Power semiconductors are screwed to an earthed heat sink. Their metal backs can stand at 325 V, so heat must pass and current must not.
- Datum: the screw row; x 0 is the middle of four device places at x ±11 and ±33, M3 screws.
- Devices are 16 wide and reach from 6 above the row to 15 below it, with plastic round their screw holes. At one end place sits a 30 wide rectifier, moulded in plastic all over; the place next to it stays empty.
- Their leads run down, close to the sink, to 24 below the row.
- Losses: up to 6 W each.
- The sink's face reaches from 21 above the row to 29 below. Brackets beside the pad begin at x -50 and x 53; the rectifier is at x 33.
- Sink temperature up to 80 °C.
- 6,000 a year.

One pad for four places means one piece to lay down instead of four small ones that can slip. It is ceramic-filled silicone on glass cloth, 0.5 mm thick, self-adhesive and die-cut.

The length follows from the rectifier: its place is 33 mm from the middle and it reaches 15 mm further, to 48. The pad is 98 mm long, so it ends at 49 and stays 1 mm clear of the nearer bracket.

It is 48 mm high, from 20 above the screw row to 28 below. This covers the sink behind the leads as well as behind the bodies, with 4 mm left below the lead ends.

The four holes are 3.2 mm, close round the M3 screws, to leave as little bare metal as possible. The metal in the back of a 16 x 21 mm device is only about 14 x 17 mm, or 230 mm² without the hole. With a filler grade of 1 W/mK, a 5 W device runs about 5 x 0.0005 / 0.00023 = 11 K above the sink.

The part in CadQuery (millimetres):

```python
"""Thermal pad."""

import cadquery as cq

SINK_H = 50
DEVICE_Y, DEVICE_Z = [88 - 22 * i for i in range(9)], 29
PAD, PAD_L, PAD_Y = 0.5, 98, sum(DEVICE_Y[:4]) / 4


def film(w, h, t, radius=1):
    return cq.Workplane("XY").rect(w, h).extrude(t).edges("|Z").fillet(radius)


pad = (
    film(PAD_L, SINK_H - 2, PAD)
    .translate((0, SINK_H / 2 - DEVICE_Z, 0))
    .faces(">Z")
    .workplane(origin=(0, 0, PAD))
    .pushPoints([(y - PAD_Y, 0) for y in DEVICE_Y[:4]])
    .hole(3.2)
)

result = pad
```
